Background: in a faucet valve, a rubber washer comes down on a raised ring to stop the water. That ring wears, so it has to be replaceable from above. Zero is the flat land in the brass body on which the part rests.

- Body: M14 × 1 thread, 7 mm deep below the land; a 17 mm opening above, through which the part must pass.
- Washer: EPDM, 13.8 mm across and 3 mm thick, in a cup of 14 mm bore and 16 mm outside. Shut, the cup's floor stands at 6 mm and its rim at 4 mm; the washer should then be squeezed by 0.4 mm. An M4 pan head screw holds it from below; the head is 8 mm across and 3.1 mm high, and reaches down to -0.1 mm when shut.
- The stem lifts 3 mm, and full flow should be reached within that.
- Up to 5.7 L/min passes through one valve.
- 34.5 bar from below; a forced handle presses down with about 3.6 kN.
- 120,000 a year.

The squeeze puts the lip at 6 - 3 + 0.4 = 3.4 mm. The washer clears it by 2.6 mm when open, and a bore opens fully at a quarter of its width, so 10 mm is the right size. It also clears the screw's head by 1 mm all round, and its floor at -0.8 mm stays 0.7 mm below the head. Even with the head's full width in the bore, the ring round it leaves 28 mm² for the water: 3.4 m/s at 5.7 L/min, a velocity head of only 0.06 bar.

I turn the seat from brass bar. The lip is 12.6 mm across outside, which fits inside the cup, and both edges are rounded by 0.4 mm so that they don't cut the rubber. A forced handle puts 3,600 / 46 = 78 MPa on the lip's ring.

The flange is 16 mm across, so it passes the opening and still bears on the land. Below it, a 12.5 mm neck gives the thread its run-out. An 8 mm hexagon is broached right through for a key, and it leaves 55 mm² for the water: 1.7 m/s at 5.7 L/min. Thread sealant keeps supply water from creeping past.

CAD program (FreeCAD, mm):

```python
"""Valve seat."""

import math

import FreeCAD as App
import Part
from FreeCAD import Vector

PORT = (14, 1)
SEAT_D, SEAT_FLANGE, SEAT_LIP, SEAT_L = 16, 2, 3.4, 5.5
SEAT_NECK, SEAT_NECK_L = 12.5, 1.5
LIP_D, LIP_R, SEAT_BORE, SEAT_BORE_L, SEAT_HEX = 12.6, 0.4, 10, 4.2, 8


def turned(outline):
    """A solid of revolution about Z from (radius, z) corners."""
    points = [Vector(r, 0, z) for r, z in outline]
    face = Part.Face(Part.makePolygon(points + points[:1]))
    return face.revolve(Vector(0, 0, 0), Vector(0, 0, 1), 360)


port, neck, flange, lip, bore = PORT[0] / 2, SEAT_NECK / 2, SEAT_D / 2, LIP_D / 2, SEAT_BORE / 2
seat = turned([(0, -SEAT_L), (port - 0.7, -SEAT_L), (port, 0.7 - SEAT_L), (port, -SEAT_NECK_L), (neck, -SEAT_NECK_L), (neck, 0), (flange, 0),
               (flange, SEAT_FLANGE - 0.5), (lip, SEAT_FLANGE), (lip, SEAT_LIP), (bore, SEAT_LIP), (bore, SEAT_LIP - SEAT_BORE_L), (0, SEAT_LIP - SEAT_BORE_L)])
seat = seat.makeFillet(LIP_R, [e for e in seat.Edges if e.BoundBox.ZMin > SEAT_LIP - 0.01])
corner = SEAT_HEX / math.cos(math.pi / 6) / 2
hexagon = [Vector(corner * math.cos(i * math.pi / 3), corner * math.sin(i * math.pi / 3), 0) for i in range(6)]
key = Part.Face(Part.makePolygon(hexagon + hexagon[:1])).extrude(Vector(0, 0, -SEAT_L))  # for an 8 mm hexagon key

result = seat.cut(key)
Part.show(result)
```
